We need the cab roof of a toy truck, which also houses three push buttons. Datum: x from the centre line, y rearward and z up from the floor under the front axle.

It stands on the cab's top plate at z 146, in a recess reaching x ±30.3 and back to y 48.3. The plate's front edge is at y −17. The recess's side rims climb from z 154 at y −9 to z 166 at y 48.

Buttons 12 × 16 mm with round ends stand at x −16.5, 0 and 16.5, y 7, tops at z 163.5. Their 1.2 mm flanges must stop at z 151.7. A circuit board below has its upper face at z 148 and screws at x ±19, y 20.

Four 2.6 mm thread-forming screws come up through the plate at (±18, 36) and (±21, −7.5), with 5.4 mm of thread above z 145. The plate has 6 mm sockets there, 1 mm deep. Fingers press with up to 4 N. 100,000 a year.

Buttons, board and screws all come from below, so everything hangs from the inside of one shell. It is injection-moulded ABS, which takes thread-forming screws well, with 1.8 mm walls.

The top climbs from z 154.5 to 166.5 with the cab's rims. The buttons need a level stop, so each opening has a collar that runs down from the sloping skin to z 151.7. The openings are 12.7 × 16.7 mm at the bottom: 0.35 mm of play all round, with enough collar left to catch the flange.

Two bosses end at z 148 for the board, so a button's push returns into the roof through the board's screws. Four more reach 1 mm below the roof's edge as 5.6 mm spigots and locate it in the plate's sockets. The front pair's pilot holes stop 6 mm above the plate, because the skin is low there. The base is 60 mm wide and leaves 0.3 mm a side.

The model, in build123d:

```python
"""Roof."""

import math
from build123d import *

DRAFT = 1
FINE_DRAFT = 0.6
PILOT_D = 2.1
PILOT_DEPTH = 20
BOSS_D = 5.6
CAB_TOP = 146
ROOF_HALF = 30
ROOF = [(-15, CAB_TOP), (-9, 154.5), (48, 166.5)]
AMBER_Y = 7
AMBER_PITCH = 16.5
AMBER_SIZE = (12, 16)
AMBER_SEAT = 151.7
AMBER_KEYS = [(k * AMBER_PITCH, AMBER_Y) for k in (-1, 0, 1)]
ROOF_BOARD_Z = 148
ROOF_BOARD_SCREWS = [(x, 20) for x in (-19, 19)]
ROOF_SCREWS, ROOF_SPIGOT_Z = [(s * x, y) for x, y in ((18, 36), (21, -7.5)) for s in (-1, 1)], CAB_TOP - 1


def slope(degrees):
    return math.tan(math.radians(degrees))


CUT, KEEP = Mode.SUBTRACT, Mode.INTERSECT


def outline(*corners, inset=0):
    """A face through corners (x, y) or (x, y, radius), its edges moved inward by inset."""
    points, radii = [Vector(*c[:2]) for c in corners], [c[2] if len(c) > 2 else 0 for c in corners]
    if sum(a.cross(b).Z for a, b in zip(points, points[1:] + points[:1])) < 0:
        points, radii = points[::-1], radii[::-1]
    runs = []
    for k, (point, radius) in enumerate(zip(points, radii)):
        come, go = (point - points[k - 1]).normalized(), (points[(k + 1) % len(points)] - point).normalized()
        turn = math.atan2(come.cross(go).Z, come.dot(go))
        inward = Vector(0, 0, 1).cross(come + go).normalized()
        point += inward * (inset / math.cos(turn / 2))
        radius = max(radius - math.copysign(1, turn) * inset, 0) if radius else 0
        leg, rise = radius * abs(math.tan(turn / 2)), radius * (1 / math.cos(turn / 2) - 1)
        runs.append([point - come * leg, point + inward * math.copysign(rise, turn), point + go * leg] if radius else [point])
    edges = []
    for run, following in zip(runs, runs[1:] + runs[:1]):
        if len(run) > 1:
            edges.append(Edge.make_three_point_arc(*run))
        if (run[-1] - following[0]).length > 1e-6:
            edges.append(Edge.make_line(run[-1], following[0]))
    return Face(Wire(edges))


def pad(x0, x1, y0, y1, radius=0, inset=0):
    return outline((x0, y0, radius), (x1, y0, radius), (x1, y1, radius), (x0, y1, radius), inset=inset)


def spot(x, y, width, length, radius=0, inset=0):
    return pad(x - width / 2, x + width / 2, y - length / 2, y + length / 2, radius, inset)


def draw(face, z0, z1, mode=Mode.ADD, draft=DRAFT, on=Plane.XY):
    """Extrudes the face from level z0 to z1, narrowing by the draft."""
    with BuildPart(mode=Mode.PRIVATE) as feature:
        extrude(face, abs(z1 - z0), taper=draft)
    add(on.offset(z0).location * (feature.part if z1 > z0 else feature.part.mirror(Plane.XY)), mode=mode)


def across(face, x0, x1, mode=Mode.ADD, draft=0):
    """Extrudes a side profile (y, z) from x0 to x1."""
    draw(face, x0, x1, mode, draft, Plane.YZ)


def peg(x, y, d, z0, z1, mode=Mode.ADD, draft=0, on=Plane.XY):
    """A round feature, d across at level z0, that widens by the draft toward z1."""
    base = Plane(on.from_local_coords((x, y, z0)), x_dir=on.x_dir, z_dir=on.z_dir * math.copysign(1, z1 - z0))
    height = abs(z1 - z0)
    add(Solid.make_cone(d / 2, d / 2 + height * slope(draft), height, base) if draft else Solid.make_cylinder(d / 2, height, base), mode=mode)


def pilot(x, y, tip, root):
    """The hole of a screw boss, cored from its tip toward the wall."""
    peg(x, y, PILOT_D, tip, tip + math.copysign(min(abs(root - tip), PILOT_DEPTH), root - tip), CUT, -FINE_DRAFT)


def roof_form(inset):
    (y0, z0), (y1, z1), (y2, z2) = ROOF
    with BuildPart(mode=Mode.PRIVATE) as form:
        draw(pad(-ROOF_HALF, ROOF_HALF, y0 - 5, y2, 1.5, inset), CAB_TOP, z2 + 1, draft=FINE_DRAFT)
        across(outline((2 * y0 - y1, 2 * z0 - z1), (y1, z1, 4), (2 * y2 - y1, 2 * z2 - z1), (2 * y2 - y1, 2 * z0 - z1), inset=inset), -50, 50, KEEP)
    return form.part


def amber_outline(x, y, inset=0):
    return spot(x, y, *AMBER_SIZE, AMBER_SIZE[0] / 2, inset)


with BuildPart() as roof:
    add(roof_form(0))
    with BuildPart(mode=CUT):
        add(roof_form(1.8))
        for x, y in AMBER_KEYS:
            draw(amber_outline(x, y, -1.6), ROOF[2][1], AMBER_SEAT, CUT, FINE_DRAFT)
        for places, tip in ((ROOF_BOARD_SCREWS, ROOF_BOARD_Z), (ROOF_SCREWS, CAB_TOP)):
            for x, y in places:
                peg(x, y, BOSS_D, tip, ROOF[2][1], CUT, FINE_DRAFT)
    for x, y in AMBER_KEYS:
        draw(amber_outline(x, y, -0.35), AMBER_SEAT - 0.5, ROOF[2][1], CUT, FINE_DRAFT)
    for x, y in ROOF_BOARD_SCREWS:
        pilot(x, y, ROOF_BOARD_Z, ROOF_BOARD_Z + 10)
    for x, y in ROOF_SCREWS:
        peg(x, y, BOSS_D, ROOF_SPIGOT_Z, CAB_TOP)
        pilot(x, y, ROOF_SPIGOT_Z, CAB_TOP + (15.5 if y > AMBER_Y else 6))

result = roof.part
```
